An adjustable link joins the disconnector's hand lever to the interlock that keeps it shut under load. This is the link's upper end: it turns on the lever's pin and screws onto the link's rod.

Take the pin's axis as datum. The pin is 9.94 mm thick, with 16.4 mm between its shoulder and its retaining ring. The rod lies square to the pin, in the middle of that space. It has an M10 thread, 35 mm long, and ends 20 mm from the datum at the normal setting.

The fitter sets the interlock by taking the lever off its shaft and this end off the pin, turning this end on the rod and putting both back. While the lever is on its shaft, only 8.5 mm lie between the pin's end and the disconnector's frame, too little for this end to come off. The steps must be no coarser than 0.75 mm, which is about 4° at the interlock, and there must be some thread left to shorten the link.

A hard pull on the blocked lever pushes 1,350 N along the rod. The link works outdoors in rain, for 2,000 swings. Quantity: 600 a year, one per unit.

M10 has a pitch of 1.5 mm, so steps of 0.75 mm mean half turns, and the eye has to fit the pin either way round. Bore and thread are therefore both centred in the block's thickness.

The block is milled from S235, 20 mm high and 16 mm thick, which leaves 0.4 mm of play on the pin. The bore is 10 mm. The load presses on it with only 1,350 / (10 x 16) = 8 MPa, so it needs no bush.

From the pin's axis the block runs 42 mm toward the rod. At the normal setting 22 mm of the rod are in the thread, more than twice its diameter. The thread is 26 mm deep, so the link can still be shortened by 4 mm. The drilled hole ends about 4 mm before the pin's bore and doesn't break into it.

The far end is rounded at its corners and leaves 6 mm of steel beyond the bore. Zinc protects it from the rain.

The model, in CadQuery:

```python
"""Link eye."""

import cadquery as cq

PITCH = {10: 1.5}


def tap(m, depth):
    """Blind threads, drilled three pitches deeper."""
    core, floor = (m - PITCH[m]) / 2, depth + 3 * PITCH[m]
    return (
        cq.Workplane("XY")
        .polyline([(0, 0), (0, m / 2), (depth, m / 2), (depth, core), (floor, core), (floor + 0.6 * core, 0)])
        .close()
        .revolve(360, (0, 0, 0), (1, 0, 0))
    )


LINK_EYE = 42

eye = (
    cq.Workplane("XY", origin=(-LINK_EYE, 0, 0))
    .box(LINK_EYE + 11, 20, 16, centered=(False, True, True))
    .edges("|Z and >X")
    .fillet(6)
    .faces(">Z")
    .workplane(origin=(0, 0, 0))
    .hole(10)
    .cut(tap(10, 26).translate((-LINK_EYE, 0, 0)))
)

result = eye
```
